On each side of a carrier's gearbox a cover closes the steering brake, backs up its discs and holds the end bearing of the steering shaft.

Depths are from the gearbox's middle plane, outward. The round boss on the case ends at 120 mm. It has an 86 mm bore and six M8 threads on a 112 mm circle, whose holes run through into the oil. The disc pack ends at 104 mm and presses on the cover over the ring between 68 and 84 mm diameter. The bearing, 35 × 72 × 17 mm, sits from 113 to 130 mm. The shaft ends with it.

The brake and its spring push outward with 4.4 kN together. The bearing adds up to 9 kN sideways. The inside is wet with oil; outside come mud and stones. Dealers must be able to renew discs through this opening. 600 a year.

One piece has to be lid, brake abutment and bearing housing, with all three in line. Turning them together from one casting does that. Grey iron is stiff and machines well, and at 600 a year a sand pattern pays.

A spigot of 85.95 mm centres the cover in the case's bore and reaches in to 104 mm, where its end face backs the discs. Over the ring from 73.6 to 84 mm, even the whole 4.4 kN is only 3.4 MPa.

The bearing's 72 mm seat has 0.15 mm behind it for end float. Ahead of the seat the bore opens to 72.6 mm, so the bearing slides in freely for the first 8 mm; the last 18 mm run on the seat.

The flange's ears are 10 mm thick, with six 9 mm holes. Each bolt carries only 0.73 kN of the thrust. The bearing's middle, at 121.5 mm, is level with the flange, so its side load goes straight through flange and spigot into the case. A cone and six ribs between the bolts stiffen the shoulder behind it. The outer end is closed, so the shaft needs no seal here. Liquid sealant on the flange's face and on the bolts' threads keeps the oil in at the joint.

The part in CadQuery (millimetres):

```python
"""Brake cover."""

import math
import cadquery as cq

DRAFT = 1.5  # on sand castings
END_FLOAT = 0.15

B6207 = (35, 72, 17)
BRAKE_R = 57
BRAKE_DEEP = 120
BRAKE_BORE = 86
BRAKE_BOLT_R = 56


def turned(outline):
    """A turned piece from its outline (diameter, z), revolved about Z."""
    return cq.Workplane("XZ").polyline([(d / 2, z) for d, z in outline]).close().revolve(360, (0, 0), (0, 1))


def rib(angle, inner, outer, foot, top, thick=9):
    """A three-cornered rib between a wall and a round boss."""
    half = thick / 2
    half_top = half - (top - foot) * math.tan(math.radians(DRAFT))
    web = (
        cq.Workplane("YZ", origin=(inner, 0, 0))
        .polyline([(-half, foot), (half, foot), (half_top, top), (-half_top, top)])
        .close()
        .extrude(outer - inner)
    )
    side = cq.Workplane("XZ").polyline([(inner, foot), (outer, foot), (inner, top)]).close().extrude(thick, both=True)
    return web.intersect(side).rotate((0, 0, 0), (0, 0, 1), angle)


PACK_END = 104
SPRING_END = 110
STEER_BEARING_AT = SPRING_END + 3
STEER_HALF = STEER_BEARING_AT + B6207[2]
COVER_FLANGE_T, COVER_CAP_D, COVER_END, COVER_EAR_R, COVER_HOLE, COVER_ROOM = 10, 74, 160, 10, 9, (60, 151)
COVER_BORE = [(0, COVER_ROOM[1]), COVER_ROOM, (COVER_ROOM[0], STEER_HALF + END_FLOAT), (B6207[1], STEER_HALF + END_FLOAT),
              (B6207[1], STEER_BEARING_AT - 1), (B6207[1] + 0.6, STEER_BEARING_AT - 2), (B6207[1] + 0.6, PACK_END + 0.5), (B6207[1] + 1.6, PACK_END)]


def cover_outside():
    """Flange, ears, cap and ribs of the brake cover."""
    top = BRAKE_DEEP + COVER_FLANGE_T
    base = cq.Workplane("XY", origin=(0, 0, BRAKE_DEEP))
    flange = base.circle(BRAKE_R - 3).extrude(COVER_FLANGE_T - 2, taper=DRAFT)
    ears = base.polarArray(BRAKE_BOLT_R, 0, 360, 6).circle(COVER_EAR_R - 1).extrude(COVER_FLANGE_T, taper=DRAFT)
    cap = (
        base.circle(COVER_CAP_D / 2 + 1)
        .extrude(COVER_END - BRAKE_DEEP, taper=DRAFT)
        .faces(">Z")
        .edges()
        .fillet(6)
    )
    cone = turned([(0, top - 3), (COVER_CAP_D + 16, top - 3), (COVER_CAP_D, top + 10), (0, top + 10)])
    cover = flange.union(ears).union(cap).union(cone)
    for k in range(6):
        cover = cover.union(rib(60 * k + 30, COVER_CAP_D / 2 - 1, BRAKE_R - 4, top - 3, COVER_END - 16, 7))
    return cover


spigot = (
    cq.Workplane("XY", origin=(0, 0, PACK_END))
    .circle((BRAKE_BORE - 0.05) / 2)
    .extrude(BRAKE_DEEP - PACK_END)
    .faces("<Z")
    .edges()
    .chamfer(1)
)

cover = (
    cover_outside()
    .union(spigot)
    .cut(turned([*COVER_BORE, (0, PACK_END)]))
    .copyWorkplane(cq.Workplane("XY", origin=(0, 0, BRAKE_DEEP + COVER_FLANGE_T)))
    .polarArray(BRAKE_BOLT_R, 0, 360, 6)
    .hole(COVER_HOLE)
)

result = cover
```
